We need a lid for the open corner of a robot's shoulder casting, 500 a year. The datum is on the casting's barrel axis, which is y, where the axis of its leg, z, crosses it. The leg points to +z.
- The barrel's skin has a 66 mm radius at y = 4 and curves in to 60 at y = 81. Carry it on flush.
- The casting ends on an arc of 172 mm radius about the line y = −100, z = 60. That radius holds at x = 0 and shrinks by 1 mm for every 30 mm to either side. Leave 2.2 mm all along it for a gasket.
- Three posts with M3 threads end at y = 75.6, at x = ±42.4, z = 24.5 and at x = 0, z = −49.
- Two release buttons, 10 mm apart, sit about 50 mm inside, around x = 0, z = 13.5. A finger must reach either one without the lid coming off.

Expect knocks from people and crates, dust and splashes. Strangers will open it with a hexagon key.

ABS takes knocks, and a curved shell at this volume pays for a simple mould. The wall is 2.2 mm. The back is closed at y = 81, with an 11 mm rounding where people brush against it.

The posts stand 49 mm off the axis, just where that rounding begins. A closed screw pocket would leave a ragged thin wall there, so each pocket runs out to the side. It keeps 2 mm of plastic under the M3 head, and the head stays below the back face. Pockets and bosses taper 1.5° to leave the mould.

A 25 mm hole over the buttons admits a finger; a plug can close it. On the side away from the leg, skin and parting arc meet at a sharp point. I cut that back to a narrow land, which fills in the mould and doesn't chip or scratch.

The model, in FreeCAD:

```python
"""Shoulder cover."""

import math
import FreeCAD as App
import Part
from FreeCAD import Vector

CLEAR = {2: 2.4, 2.5: 2.9, 3: 3.4, 4: 4.5, 5: 5.5, 6: 6.6, 8: 9}


class LARGE:
    cup = 32
    plate = 9
    ball = (25, 37, 7)
    stack = 20
    coil = 5.5
    # the stack, from the output inward
    stack_z = cup + plate + 1 + coil
    rear_z = stack_z + stack + coil + 1
    back_z = rear_z + ball[2] + 1


COVER_ANGLES = (60, 180, 300)


class BUTTONS:  # the two brake release buttons, and the finger hole over them in the cover
    x = 13.5
    hole = 25


class SHOULDER:
    cross = LARGE
    barrel = 66
    mouth = 70
    back = 81
    crown = 60
    edge = 11
    rim = (-100, 60, 172)  # y, z and radius of the arc on which the cover parts
    post = 63.6
    post_r = 49
    lip = (21.4, 90)


COVER_WALL = 2.2
GASKET = 2.2


def cross_drive(h):
    """Frame at the barrel's mouth, y = -70: its z points to y, its x to z, along the leg."""
    return App.Placement(Vector(0, -h.mouth, 0), App.Rotation(Vector(0, 0, 1), Vector(1, 0, 0), Vector(0, 1, 0), "ZXY"))


def barrel(h, wall=0):
    """The cross barrel with its domed back, or what lies a wall inside it."""
    front = -h.mouth - 30
    side, back, edge = h.barrel - wall, h.back - wall, h.edge - wall
    # the dome's arc leaves the side at y = 4 and aims at the crown
    inward = h.barrel - h.crown
    dome = (inward ** 2 + (back - 4) ** 2) / (2 * inward)
    dome_r = side - dome
    # the rounded edge between dome and back
    edge_y = back - edge
    edge_r = dome_r + math.sqrt((dome - edge) ** 2 - (edge_y - 4) ** 2)
    angle = math.atan2(edge_y - 4, edge_r - dome_r)

    def point(r, y):
        return Vector(0, y, -r)

    def on_dome(a):
        return point(dome_r + dome * math.cos(a), 4 + dome * math.sin(a))

    middle = (angle + math.pi / 2) / 2
    on_edge = point(edge_r + edge * math.cos(middle), edge_y + edge * math.sin(middle))
    half = Part.Wire([
        Part.LineSegment(point(0, back), point(0, front)).toShape(),
        Part.LineSegment(point(0, front), point(side, front)).toShape(),
        Part.LineSegment(point(side, front), point(side, 4)).toShape(),
        Part.Arc(point(side, 4), on_dome(angle / 2), on_dome(angle)).toShape(),
        Part.Arc(on_dome(angle), on_edge, point(edge_r, back)).toShape(),
        Part.LineSegment(point(edge_r, back), point(0, back)).toShape(),
    ])
    return Part.Face(half).revolve(Vector(0, 0, 0), Vector(0, 1, 0), 360)


def before_rim(h, more=0):
    """All that lies on the housing's side of the cover's seam, which falls 2 degrees each way for draft."""
    y, z, r = h.rim
    r += more
    half = Part.makePolygon([
        Vector(-120, y, z),
        Vector(-120, y - r + 4, z),
        Vector(0, y - r, z),
        Vector(120, y - r + 4, z),
        Vector(120, y, z),
        Vector(-120, y, z),
    ])
    return Part.Face(half).revolve(Vector(0, y, z), Vector(1, 0, 0), 360)


def cover_posts(h):
    """Tops of the three posts that carry the cover; they stand on lugs of the casting."""
    top = App.Placement(Vector(h.post_r, 0, h.cross.back_z + h.post), App.Rotation())
    return [cross_drive(h) * App.Placement(Vector(), App.Rotation(Vector(0, 0, 1), a)) * top for a in COVER_ANGLES]


def slot_wire(r, z, length=20):
    """Round-ended slot that runs along x from the origin."""
    return Part.Wire([
        Part.Arc(Vector(0, r, z), Vector(-r, 0, z), Vector(0, -r, z)).toShape(),
        Part.LineSegment(Vector(0, -r, z), Vector(length, -r, z)).toShape(),
        Part.Arc(Vector(length, -r, z), Vector(length + r, 0, z), Vector(length, r, z)).toShape(),
        Part.LineSegment(Vector(length, r, z), Vector(0, r, z)).toShape(),
    ])


def drafted_slot(width, floor, top=12):
    """Runs outward from a cover's screw; width: at the top."""
    draft = (top - floor) * math.tan(math.radians(1.5))
    return Part.makeLoft([slot_wire(width / 2 - draft, floor), slot_wire(width / 2, top)], True, True)


def screw_boss():
    return drafted_slot(10.2, 0)


def screw_well(start=0, floor=2):
    """The head lies in a pocket that is open to the cover's back and side."""
    hole = Part.makeCylinder(CLEAR[3] / 2, floor - start, Vector(0, 0, start))
    return drafted_slot(6.8, floor).fuse(hole)


def release_place(h):
    """On the cover's crown, over the brake release buttons."""
    return cross_drive(h) * App.Placement(Vector(BUTTONS.x, 0, h.mouth + h.back), App.Rotation())


def knee_cover_holes(h):
    wells = [screw_well().transformed(at.toMatrix()) for at in cover_posts(h)]
    finger_hole = Part.makeCylinder(BUTTONS.hole / 2, COVER_WALL + 1, Vector(0, 0, -COVER_WALL))
    return wells + [finger_hole.transformed(release_place(h).toMatrix())]


def knee_cover_room(h):
    return barrel(h, COVER_WALL).cut([screw_boss().transformed(at.toMatrix()) for at in cover_posts(h)])


def knee_cover_side(h, cover):
    """What lies behind the cover's rim."""
    y, r = h.lip
    lip = Part.makeCylinder(r, 400, Vector(0, y + r, -200))
    return cover.common(lip).cut(before_rim(h, GASKET))


h = SHOULDER

cover = barrel(h).cut(knee_cover_room(h))
cover = knee_cover_side(h, cover)
for hole in knee_cover_holes(h):
    cover = cover.cut(hole)

result = cover.removeSplitter()
Part.show(result)
```
